- End stop for the tilt shaft of a camera head: it meets a rubber buffer just past 90° up and 90° down.
- Datum: shaft axis at the inner face of the shaft's bearing, z inward.
- Shaft: 25 mm, with a key 6 wide and 14 long that stands 2.5 proud. At mid-range the key points straight down.
- Axial place: between the bearing's inner ring (32 mm across, z 0) and a circlip at z 16. The outer ring and its boss stand still at z 0.
- Buffers: 12 mm diameter, 35 mm from the axis, 21° above level on both sides, reaching to z 13.
- Load: 23 N m if the motor stalls against a buffer.
- Stay within 45 mm of the axis. Dry, −10 to 60 °C.
- 200 a year.

At stall, 23 N m meets the buffer 33 mm along the arm, which makes 690 N. The arm is 10 mm wide and 15 thick. At its root, 13 mm inside the contact, the stress is 690 × 13 / 250 = 36 MPa, so 6061 does and steel would add only weight. 5 mm fillets ease the root.

The width also sets the angle. Half the arm plus half a buffer is 11 mm at radius 35, or 18.3°, so contact comes 2.7° past each end of the range.

The arm lies in line with the keyway and reaches 40 mm. Its hub is 40 mm across and stops 1 mm short of the bearing's fixed parts. Only a 33 mm boss runs the full 16 mm, to bear on the inner ring. It is milled from a block, bored and broached.

The part in build123d (millimetres):

```python
"""Stop arm. Here z = 0 is the face at the circlip, and z runs outward to the bearing, against the brief's z; the arm points along x."""

from build123d import *

UP = (Align.CENTER, Align.CENTER, Align.MIN)
KEY_W = 6
KEY_HUB = 2.8
SHAFT_D = 25
STOP_R = 40
STOP_ARM_T = 16
RING_BOSS = 31


def keyway(d, width=KEY_W, deep=KEY_HUB):
    Box(d / 2 + deep, width, 400, align=(Align.MIN, Align.CENTER, Align.CENTER), mode=Mode.SUBTRACT)


def rod(d, z0, z1, places=((0, 0),), mode=Mode.ADD):
    with Locations(*[(x, y, min(z0, z1)) for x, y in places]):
        Cylinder(d / 2, abs(z1 - z0), align=UP, mode=mode)


with BuildPart() as arm:
    with BuildSketch() as plan:
        Circle(20)
        SlotCenterPoint((STOP_R / 2 - 2.5, 0), (STOP_R - 5, 0), 10)
        fillet(plan.vertices().filter_by_position(Axis.X, 10, 19.9), 5)
    extrude(amount=STOP_ARM_T - 1)
    rod(RING_BOSS + 2, 0, STOP_ARM_T)
    rod(SHAFT_D + 0.02, 0, STOP_ARM_T, mode=Mode.SUBTRACT)
    keyway(SHAFT_D)

result = arm.part
```
